A three-pole motor rotor needs its iron core built from thin sheets. The core turns at up to 15,000 rpm between magnets of 4.3 mm inner radius and is pressed on a shaft that is 1 mm at its ends and 1.1 mm over a knurl in the middle. About 6 mm of length is available for the stack. Each pole carries 21 microweber and a coil of 180 turns of 0.08 mm enamelled wire, wound in place through the gaps between the poles. We need 100,000 motors a year.

The field in the core reverses with every half turn, so the sheet is 0.35 mm silicon steel, M270-35A, which keeps eddy losses low. Seventeen make 5.95 mm.

Flux sets the pole's width. Coating and gaps take about 4% of the stack, so at 2.1 mm it runs at 21 µWb / (0.96 × 2.1 × 5.95 mm²) = 1.75 T, close to where this steel saturates; a wider pole would take room from the wire. Between the 2.6 mm hub and the pole shoes there are 2.2 mm radially for the coil. The shoes are 0.6 mm thick and spread along an 8.2 mm circle, 0.2 mm from the magnets. Openings of 1.3 mm between them let the winding needle lay the wire.

The 1.05 mm bore passes over the shaft's ends and grips the knurl by 0.05 mm. Bore and outline are stamped, the blanking punch piloting in the bore so that the sheets run true.

The part in build123d (millimetres):

```python
"""Lamination."""

from build123d import *

CORE_BORE = 1.05  # clears the journals and bites on the knurl
POLES = 3
CORE_D = 8.2
CORE_HUB_D = 2.6
POLE_W = 2.1  # carries 21 microweber at 1.75 T
SHOE_T = 0.6
SLOT_OPENING = 1.3
LAMINATION_T = 0.35


def lamination_outline():
    with BuildSketch() as outline:
        Circle(CORE_D / 2)
        Circle(CORE_D / 2 - SHOE_T, mode=Mode.SUBTRACT)
        with PolarLocations(CORE_D / 2, POLES, 180 / POLES):
            Rectangle(4 * SHOE_T, SLOT_OPENING, mode=Mode.SUBTRACT)
        with PolarLocations(0, POLES):
            Rectangle((CORE_D - SHOE_T) / 2, POLE_W, align=(Align.MIN, Align.CENTER))
        Circle(CORE_HUB_D / 2)
    return outline.sketch


with BuildPart() as lamination:
    extrude(lamination_outline(), LAMINATION_T)
    Hole(CORE_BORE / 2)

result = lamination.part
```
